This part closes the top of a printer's sheet-metal tower, 102 x 110 mm outside with 2 mm skins, and ties the skins together. From the tower's middle, x toward the arm and y toward the front, a NEMA 17 feeder motor (0.28 kg, 0.29 N m, pilot 22 mm, M3 on a 31 mm square) hangs below it at (0, -17), and two 8 mm guide rods end below it at (-31, -31) and (33, -31), each in a clamp with two M3 screws 13 mm apart and 6.5 mm in front of the rod. The skins' M3 screws lie 12 mm below the top, at x = ±35 front and rear and at y = ±10 and ±36 on the side away from the arm; a 6 mm cable sleeve, already fitted with its plugs, must get in at (34, -44). Yearly need: 3,000.

A shallow tray does both jobs: its top carries motor and rods, and its flanges give the skins something to screw to. I cut it from 2 mm DC01 and fold four flanges, 98 x 106 mm outside, so that the skins lie round it. The flanges stop 6 mm short of the corners, which leaves the brake free and needs no corner welding.

Each flange is 17 mm deep. With the screws 12 mm down, a 6.3 mm clinch nut still has almost 2 mm of sheet below it. Eight nuts sit in three flanges; the arm's side has no screws and needs none.

The motor's pilot gets a 22.3 mm hole, and its screws and the clamps' get 3.4 mm, enough play for the clamps to settle on their rods.

The cable can't be threaded, because its plugs are on. So a slot 6.5 mm wide runs from its 8 mm grommet hole out through the edge and the end of the flange. The sleeve is laid in sideways and a split grommet follows. Tumbling and powder finish the part.

CAD program (CadQuery, mm):

```python
"""Tower cap. x and y point as in the brief, but the tower's middle lies at (50, 62); the top's outer face lies on z = 0."""

import cadquery as cq

T = 2
BEND_R = 1.5
CLEAR3 = 3.4
CLINCH_HOLE = 4.2
DECK_Z = 76
SMALL_GROMMET = (6, 8, 11)
CORD = 6
TOWER_X, TOWER_Y, TOWER_W, TOWER_D = 50, 62, 102, 110
CAP_Z = 347
TRAY_FLANGE, TRAY_CORNER = 17, 6  # cap and foot: depth of the flanges, and how far these stop short of the corners
TOWER_SCREW_Z = (CAP_Z - DECK_Z) / 2 - 12  # above and below the middle
FACE_SCREW_X, FLANGE_SCREW_Y, PANEL_SCREW_Y = 35, 36, 10  # each side of the middle
HARNESS_AT, HARNESS_SLOT = (84, 18), CORD + 0.5  # the harness is laid into the cap from the side, with its plugs on
HOUSING_H = 12
CLAMP_SCREW = 6.5
MOTOR_HOLES = 31
PILOT = 22
ARM_Y = 45
SLIDE_Y = ARM_Y - T
Z_ROD_Y = SLIDE_Y - HOUSING_H
Z_RODS_X = (19, 83)
FEED_AT = (50, 45)
EITHER = (-1, 1)


def grid(centre, across):
    """The four corners of a hole pattern."""
    return [(centre[0] + i * across / 2, centre[1] + j * across / 2) for i in EITHER for j in EITHER]


def folded(plane, along, half, reach):
    """A folded channel, open below: half its width, and its reach each way along the bends."""
    base = cq.Workplane(plane, origin=(TOWER_X, TOWER_Y, -TRAY_FLANGE))
    bends = f"|{along} and >Z"
    outside = base.box(2 * half, TRAY_FLANGE, 2 * reach, centered=(True, False, True)).edges(bends).fillet(BEND_R + T)
    inside = base.box(2 * (half - T), TRAY_FLANGE - T, 2 * reach, centered=(True, False, True)).edges(bends).fillet(BEND_R)
    return outside.cut(inside)


def tower_tray():
    """The outer face lies on z = 0, and four flanges stand down. Three of them take clinch nuts."""
    w, d = TOWER_W / 2 - T, TOWER_D / 2 - T
    middle = (TOWER_X, TOWER_Y, TOWER_SCREW_Z - (CAP_Z - DECK_Z) / 2)
    face_screws = (
        cq.Workplane("XZ", origin=middle)
        .pushPoints([(s * FACE_SCREW_X, 0) for s in EITHER])
        .circle(CLINCH_HOLE / 2)
        .extrude(d, both=True)
    )
    side_screws = (
        cq.Workplane("YZ", origin=middle)
        .pushPoints([(s * y, 0) for s in EITHER for y in (PANEL_SCREW_Y, FLANGE_SCREW_Y)])
        .circle(CLINCH_HOLE / 2)
        .extrude(-w)
    )
    return (
        folded("XZ", "Y", w, d - TRAY_CORNER)
        .union(folded("YZ", "X", d, w - TRAY_CORNER))
        .cut(face_screws)
        .cut(side_screws)
    )


# the two screws of each rod clamp
Z_CLAMP_HOLES = [(x + s * CLAMP_SCREW, Z_ROD_Y + CLAMP_SCREW) for x in Z_RODS_X for s in EITHER]

holes = (
    cq.Workplane("XY")
    .pushPoints([FEED_AT])
    .circle((PILOT + 0.3) / 2)
    .pushPoints([HARNESS_AT])
    .circle(SMALL_GROMMET[1] / 2)
    .pushPoints(grid(FEED_AT, MOTOR_HOLES) + Z_CLAMP_HOLES)
    .circle(CLEAR3 / 2)
    .extrude(-T)
)
harness_slot = cq.Workplane("XY", origin=(*HARNESS_AT, -TRAY_FLANGE)).box(
    TOWER_X + TOWER_W / 2 - HARNESS_AT[0], HARNESS_SLOT, TRAY_FLANGE, centered=(False, True, False)
)

result = tower_tray().cut(holes).cut(harness_slot)
```
